Design the removable half of a spreader's gear housing, 20,000 a year. Datum: where the axle (z, plus toward this half) crosses the vertical spinner shaft (y, up).

- Axle gear: 80 mm across, front face at z -14.2. Its hub turns in this half, tapering from 19.4 mm at that face to 18.74 mm at its end, z 22.
- Cluster gear: on a 6 mm pin at y 47.25 ending at z 6. Its end face, at z -7.5, may be touched only inside 8.4 mm diameter.
- Spinner shaft: 8 mm, standing on this half at y 52.75. Its two 10 mm bushes have 15 x 1 mm flanges, seated below y 68 and above y 89. A 25.6 mm mitre turns under the lower one.
- Other half: round rim at z -11, radius 60.8 inside and 63.5 outside, rising to z 0 across x ±17 at the neck. Screw bosses at radius 65.5, at 45° and every 90° on, and at x ±20, y 87.

Grease stays in; grit and water stay out.

I mould it in polypropylene, which stands salt and grease. The neck splits on the shaft's own axis, so each half holds half of each bush and everything draws in one direction.

Two webs, each 3.6 mm wide at the journal, grip the bushes. Above the upper one a roof closes to 0.3 mm round the shaft, to keep grit off the bearing. At the round seam a 2 mm spigot enters the other rim with 0.3 mm to spare, and a lip carries the lap round the raised part at the neck.

A long sleeve runs on the axle gear's hub with about 0.2 mm radial clearance, so the housing locates itself on the gear it encloses. The cluster's pin sits in a 10.6 mm boss whose 8.4 mm land stands 0.8 mm proud, so only the land touches the gear. Beside it a flat seat carries the foot of the shaft. Six lugs take the screws.

The model, in FreeCAD:

```python
"""Gear cover."""

from math import cos, radians, sin, tan

import FreeCAD as App
import Part
from FreeCAD import Vector

TYRE_D = 260
AXLE_Z = TYRE_D / 2
MODULE = 1.5
GEAR_TEETH = 52
PINION_TEETH = 11
LAY_Y, LAY_D, LAY_L, LAY_BACK, LAY_BOSS_D = MODULE * (GEAR_TEETH + PINION_TEETH) / 2, 6, 35, -29, 10.6
MITRE_TOE = 7.5
MITRE_TOP = 19.5
GEAR_FRONT = -14.2
GEAR_HUB_D = 19.4
LAY_LAND_D, TOE_ROOM = 8.4, 1  # the land that the cluster's end face runs on, and the room between that face and the rest of the boss
CASE_R = 63.5
CASE_BORE = 60.8
SEAM = -11
BOSS_END = 22
NECK_R, NECK_FOOT, NECK_TOP, SADDLE, SADDLE_FOOT, LUG_R, LUG_H = 16.5, 55, 93, 17, 54, 65.5, 4.5
CASE_LUGS = [(LUG_R * cos(radians(a)), LUG_R * sin(radians(a)), SEAM) for a in (45, 135, 225, 315)]
NECK_LUGS = [(x, 87, 0) for x in (-20, 20)]
SLEEVE_D = 10
SLEEVE_FLANGE = 1
SHAFT_D = 8
SHAFT_FOOT = AXLE_Z + LAY_Y + 5.5
PLAY = 0.3
Z_AXIS = Vector(0, 0, 1)


def outline(corners):
    """A face in the XZ plane through corners (x, z), or (x, z, radius)."""
    points = [Vector(c[0], 0, c[1]) for c in corners]
    runs = []
    for i, (corner, p) in enumerate(zip(corners, points)):
        if len(corner) == 2:
            runs.append([p])
            continue
        radius = corner[2]
        back = (points[i - 1] - p).normalize()
        ahead = (points[(i + 1) % len(points)] - p).normalize()
        half = back.getAngle(ahead) / 2
        middle = (back + ahead).normalize() * (radius / sin(half) - radius)
        runs.append([p + back * (radius / tan(half)), p + middle, p + ahead * (radius / tan(half))])
    edges = []
    for i, run in enumerate(runs):
        edges.append(Part.LineSegment(runs[i - 1][-1], run[0]).toShape())
        if len(run) == 3:
            edges.append(Part.Arc(*run).toShape())
    return Part.Face(Part.Wire(edges))


def loop(corners, z):
    """A closed polygon at height z."""
    points = [Vector(x, y, z) for x, y in corners]
    return Part.makePolygon([*points, points[0]])


def rect(x0, x1, y0, y1):
    return [(x0, y0), (x1, y0), (x1, y1), (x0, y1)]


def mirrored(corners):
    return [*corners, *[(-x, y) for x, y in reversed(corners)]]


def turned(corners):
    """A section (r, z) revolved about z."""
    return outline(corners).revolve(Vector(), Z_AXIS, 360)


def pad(corners, z0, z1, draft=1):
    """The anticlockwise outline raised or sunk from z0 to z1, narrowing by the draft."""
    inset = abs(z1 - z0) * tan(radians(draft))
    start = [Vector(x, y, z0) for x, y in corners]
    end = []
    for i, p in enumerate(start):
        a = (p - start[i - 1]).normalize()
        b = (start[(i + 1) % len(start)] - p).normalize()
        shift = Vector(-a.y - b.y, a.x + b.x, 0) * (inset / (1 + a.dot(b)))
        end.append(p + shift + Vector(0, 0, z1 - z0))
    sides = [[start[i - 1], start[i], end[i], end[i - 1]] for i in range(len(start))]
    faces = [Part.Face(Part.makePolygon([*points, points[0]])) for points in [start, end, *sides]]
    return Part.makeSolid(Part.makeShell(faces))


def between(lower, z0, upper, z1):
    return Part.makeLoft([loop(lower, z0), loop(upper, z1)], True, True)


def post(d, z0, z1, draft=1):
    height = abs(z1 - z0)
    return Part.makeCone(d / 2, d / 2 - height * tan(radians(draft)), height, Vector(0, 0, z0), Vector(0, 0, z1 - z0))


def half_neck(corners):
    """A section (r, y) revolved about the spinner shaft, in front of it."""
    return Part.Face(loop(corners, 0)).revolve(Vector(), Vector(0, -1, 0), 180)


JOURNAL, NECK_BORE, THRUST = SLEEVE_D / 2 - 0.02, NECK_R - 2.3, LAY_Y + MITRE_TOP + PLAY + SLEEVE_FLANGE
LEDGE, ROOF_HOLE = NECK_TOP - 4, SHAFT_D / 2 + PLAY
NECK_ROOM = [(NECK_BORE, NECK_FOOT), (NECK_BORE, THRUST - 0.1), (JOURNAL, THRUST), (JOURNAL, THRUST + 3.6), (NECK_BORE, THRUST + 3.9),
             (NECK_BORE, LEDGE - 3.9), (JOURNAL, LEDGE - 3.6), (JOURNAL, LEDGE), (NECK_BORE, LEDGE + 0.1),
             (NECK_BORE, LEDGE + 1.7), (ROOF_HOLE, LEDGE + 1.9), (ROOF_HOLE, NECK_TOP + 1), (0, NECK_TOP + 1)]
NECK_END = [(NECK_R, NECK_TOP - 0.2), (0, NECK_TOP + 0.05)]
ARROW = [(-51, -3), (-45, 1.5), (-45, -0.5), (-36, -0.5), (-36, -5.5), (-45, -5.5), (-45, -7.5)]


def saddle(play=0.0):
    """The part of the case's rim that rises to the axis of the neck."""
    wide, top = SADDLE + play, CASE_R + 0.1 + 20 * play
    block = between(rect(-wide, wide, SADDLE_FOOT, top), SEAM, rect(0.15 - wide, wide - 0.15, SADDLE_FOOT, top + 0.4), 0)
    return block.cut(post(2 * (CASE_BORE - 2 * play), SEAM, 0, -0.6))


r, bore, skirt = NECK_R, GEAR_HUB_D / 2 + 0.2, CASE_BORE - PLAY
pocket = [(3.7, 32), (3.9, 40), (7.9, 40.3), *NECK_ROOM[:2]]

cover = turned([(bore - 0.35, BOSS_END), (13, BOSS_END, 1.5), (13.2, 13, 1), (33, 0, 8), (skirt - 0.2, 0, 3.5), (skirt, SEAM + 2.5), (CASE_R - 0.1, SEAM + 2.5),
                (CASE_R, SEAM), (skirt, SEAM), (skirt - 0.1, SEAM - 2), (skirt - 2.3, SEAM - 2), (skirt - 2.6, -2.5, 2), (32, -2.5), (12.3, 10.3),
                (12, GEAR_FRONT + 0.2), (bore, GEAR_FRONT + 0.2)])
cover = cover.rotated(Vector(), Z_AXIS, 87)  # the seam edges of the round faces go under the neck
cover = cover.fuse(pad(ARROW[::-1], 0, 0.5))

lap = pad(rect(-SADDLE - 2.6, SADDLE + 2.6, SADDLE_FOOT, CASE_R + 0.5), SEAM, 2).cut(post(2 * skirt - 4, SEAM, 2))
cover = cover.fuse(lap).cut(saddle(0.1))  # laps the case's saddle

neck = half_neck([(0, 29.4), (6, 29.7), (6.2, 37.7), (9.5, 38), (r, NECK_FOOT), *NECK_END])
neck_room = half_neck([(0, 31.9), *pocket[:3], *NECK_ROOM])
flare = (2 - SEAM) * tan(radians(0.6))
mouth = between(
    rect(-NECK_BORE - flare, NECK_BORE + flare, NECK_FOOT - flare, CASE_R + flare), SEAM - 2,
    rect(-NECK_BORE, NECK_BORE, NECK_FOOT, CASE_R), 0,
)
cover = cover.fuse(neck).cut(neck_room).cut(pad(mirrored(pocket), 0, -3, 0)).cut(mouth)

# holds the layshaft, and has a flat seat for the foot of the spinner shaft
lay = Vector(0, LAY_Y, 0)
toe = TOE_ROOM - MITRE_TOE
boss = post(LAY_BOSS_D + 2 * toe * tan(radians(0.6)), toe, r, -0.6).translated(lay)
boss = boss.common(Part.makeCone(8.2, 15.3, 17, Vector(0, 38, 0), Vector(0, 1, 0)))  # ends within the neck's wall
seat = pad(rect(-SHAFT_D / 2, SHAFT_D / 2, 2, SHAFT_FOOT - AXLE_Z - LAY_Y + 0.05), NECK_BORE - 1, -SHAFT_D / 2, 0.5)
cover = (
    cover.fuse(boss)
    .fuse(post(LAY_LAND_D, toe, 0.2 - MITRE_TOE).translated(lay))
    .fuse(seat.translated(lay))
    .cut(post(LAY_D + 0.1, LAY_BACK + LAY_L + 2, -MITRE_TOE, -0.5).translated(lay))
)

for x, y, z in CASE_LUGS + NECK_LUGS:
    lug = post(9, z, z + LUG_H).rotated(Vector(), Z_AXIS, 180 if x > 0 else 0)  # seam edge towards the neck
    cover = cover.fuse(lug.translated(Vector(x, y, 0)))
    cover = cover.cut(post(3.3, z + LUG_H + 5, z - 1, 0.5).translated(Vector(x, y, 0)))

result = cover.removeSplitter()
Part.show(result)
```
